A Peltier module cools the cells in our instrument, and its heat has to go into the air behind the deck. Please design the sink.

Zero is the centre of the sink's front face, which lies against the deck's back; x runs sideways, y up. The deck has a 130 x 48 mm window here and clearance holes for M3 at x = ±70, y = ±16.5. The 40 x 40 mm module sits at the centre. M3 screws at ±28, ±16.5 clamp a cooling block over it from the front. Leads pass at x = ±42, y = 5.5, in 6.4 mm sleeves.

From behind, a 60 mm fan blows at the sink; its M3 screws form a 50 mm square. A thermal cut-out, 20 x 8 x 4 mm, is bonded to the sink's back and opens at 60 °C. A motor starts 39 mm above zero.

The module draws 50 W, in a 22 °C room. 300 sinks a year.

How much surface do 50 W need? Seven fins, 25 mm high and 150 mm long, with the floor between them give about 0.06 m². The power supply and the motors warm the air behind the deck too. If it is 8 K above the room, at 30 °C, 30 K are left up to the cut-out's 60 °C, and the air must take 50 / (0.06 x 30) = 28 W/m²K. A fan blowing into the fins should manage that and the little heat drawn from the cells; it is to be tested, in the closed housing with everything running.

At 300 a year a finned profile in aluminium 6063-T6 is sawn to length, then drilled and tapped.

The face is 150 x 68 mm, so it overlaps the deck's window by 10 mm all round and closes it. It ends 5 mm below the motor.

The base is 8 mm thick: it spreads the module's heat and gives the M3 screws enough thread. Fins stand 11 mm apart, which puts every hole in a channel and none in a fin. The 9 mm channels also take the 8 mm cut-out, right on the base.

CAD program (build123d, mm):

```python
"""Heat sink."""

from math import radians, sin, tan
from build123d import *

SINK = (150, 68)
SINK_BASE = 8
FIN = 25
FIN_PITCH = 11
Z = Vector(0, 0, 1)
CUT = Mode.SUBTRACT
SIDES = (-1, 1)


def grid(dx, dy, about=(0, 0)):
    return sorted({(about[0] + i * dx, about[1] + j * dy) for i in SIDES for j in SIDES})


BLOCK_HOLES = grid(28, 1.5 * FIN_PITCH)
SINK_HOLES = grid(70, 1.5 * FIN_PITCH)
FAN_HOLES = grid(25, 25)
SINK_PORTS = grid(42, 0, (0, FIN_PITCH / 2))  # for the leads of Peltier module and thermistor


def path(points, radii, close=False):
    """Straight runs with a bend of the given radius at each corner."""
    edges, ends = [], []
    for k, (p, r) in enumerate(zip(points, radii)):
        a, b = (points[k - 1] - p).normalized(), (points[(k + 1) % len(points)] - p).normalized()
        if r <= 0 or not close and k in (0, len(points) - 1):
            ends.append((p, p))
            continue
        half = radians(a.get_angle(b)) / 2
        ends.append((p + a * (r / tan(half)), p + b * (r / tan(half))))
        edges.append(Edge.make_three_point_arc(ends[-1][0], p + (a + b).normalized() * (r / sin(half) - r), ends[-1][1]))
    runs = zip(ends, ends[1:] + ends[:1] * close)
    return Wire(edges + [Edge.make_line(a[1], b[0]) for a, b in runs if (a[1] - b[0]).length > 1e-6])


def outline(corners, inset=0):
    """A face from corners (u, v) or (u, v, radius), drawn in by inset."""
    if sum(a[0] * b[1] - a[1] * b[0] for a, b in zip(corners, corners[1:] + corners[:1])) < 0:
        corners = corners[::-1]
    given, points, radii = [Vector(c[0], c[1]) for c in corners], [], []
    for k, (p, c) in enumerate(zip(given, corners)):
        a, b = (p - given[k - 1]).normalized(), (given[(k + 1) % len(given)] - p).normalized()
        points.append(p + Z.cross(a + b) * (inset / (1 + a.dot(b))))
        radii.append(c[2] - inset * (1 if a.cross(b).Z > 0 else -1) if c[2:] else 0)
    return Face(path(points, radii, close=True))


def prism(corners, start, end, plane=Plane.XY, mode=Mode.ADD, inset=0, taper=0):
    face = plane.offset(start).location * outline(corners, inset)
    extrude(face, abs(end - start), plane.z_dir * (1 if end > start else -1), taper=taper, mode=mode)


def rods(places, d, start, end, plane=Plane.XY, mode=Mode.ADD):
    add([Solid.make_cylinder(d / 2, abs(end - start), Plane(plane.from_local_coords((u, v, min(start, end))), z_dir=plane.z_dir)) for u, v in places], mode=mode)


def holes(places, d, start, end, plane=Plane.XY):
    rods(places, d, start, end, plane, CUT)


def sink_section():
    corners = [(-SINK[1] / 2, 0), (SINK[1] / 2, 0)]
    for k in range(3, -4, -1):
        corners += [(k * FIN_PITCH + 1, -SINK_BASE), (k * FIN_PITCH + 1, -SINK_BASE - FIN), (k * FIN_PITCH - 1, -SINK_BASE - FIN), (k * FIN_PITCH - 1, -SINK_BASE)]
    return corners[:2] + corners[3:-1]


with BuildPart() as p:
    prism(sink_section(), -SINK[0] / 2, SINK[0] / 2, Plane.YZ)
    holes(BLOCK_HOLES + SINK_HOLES + FAN_HOLES, 3, -SINK_BASE, 0)
    holes(SINK_PORTS, 6, -SINK_BASE, 0)

result = p.part
```
